Each side of a wheeled machine rides on a steel plate that rocks on a fixed cross shaft. This part is the bearing between plate and shaft.
- Datum: the plate's inner face, outward positive. The plate runs from 0 to 15 mm and is bored 32.00.
- The ground steel shaft is 24.94 mm in diameter.
- The frame's wall ends at −10 mm; a retaining collar on the shaft starts at +29.8. The part keeps the plate off the wall, with under 1 mm of end play in all.
- Load, shocks included: 1,400 N radial and 25 N m of tilt, because the wheels that the plate carries stand to either side of it.
- Motion: ±2.5°, slow.
- Dusty workshop floors, seldom oiled.
- 240 a year.

Tilt decides the length. A bush only as long as the plate is thick would see 1,400/(25 × 15) + 6 × 25,000/(25 × 15²) = 30 MPa at its edge. Using the whole gap between wall and collar gives 39 mm, and the same sum falls to about 5 MPa, easy for phosphor bronze that rocks slowly with little oil.

It is turned from bar in one piece. A collar of 40 mm diameter and 9.5 thick fills the space toward the wall and takes side thrust, leaving 0.5 mm there and 0.3 at the retaining collar. The seat is 32.06, a press fit in the 32.00 bore. Pressing closes the bore by about 0.04, but only where the plate grips it, over 15 of the 39 mm. Turned to 25.04, it would end at 25.00 there, 0.06 over the shaft, and stay near 25.04 toward both ends, 0.10 over. Under tilt the shaft would then bear on the edge of this neck and on the bush's end, not along the straight 39 mm that the 5 MPa assumes. So the bore is turned to 24.80, and reamed through to 25.00 once the bush is in the plate: straight, and 0.06 over the shaft from end to end. Chamfers of 0.5 lead the bush into the plate and, with 0.4 left after reaming, the shaft into the bush.

The part in CadQuery (millimetres):

```python
"""Rocker bush."""

import cadquery as cq

LEAD = 0.5  # lead-in chamfer
PIVOT_D = 25
BUSH = dict(d=32, flange=40, collar=9.5, length=39, grip=0.06, ream=0.2)  # its bore is turned so far undersize, and reamed through to PIVOT_D once it is pressed into the plate

bore, seat, end = (PIVOT_D - BUSH["ream"]) / 2, (BUSH["d"] + BUSH["grip"]) / 2, BUSH["length"] - BUSH["collar"]

bush = (
    cq.Workplane("XY")
    .circle(BUSH["flange"] / 2)
    .extrude(-BUSH["collar"])
    .faces(">Z")
    .workplane()
    .circle(seat)
    .extrude(end)
    .faces(">Z")
    .workplane()
    .hole(2 * bore)
    .faces("<Z or >Z")
    .edges()
    .chamfer(LEAD)
)

result = bush
```
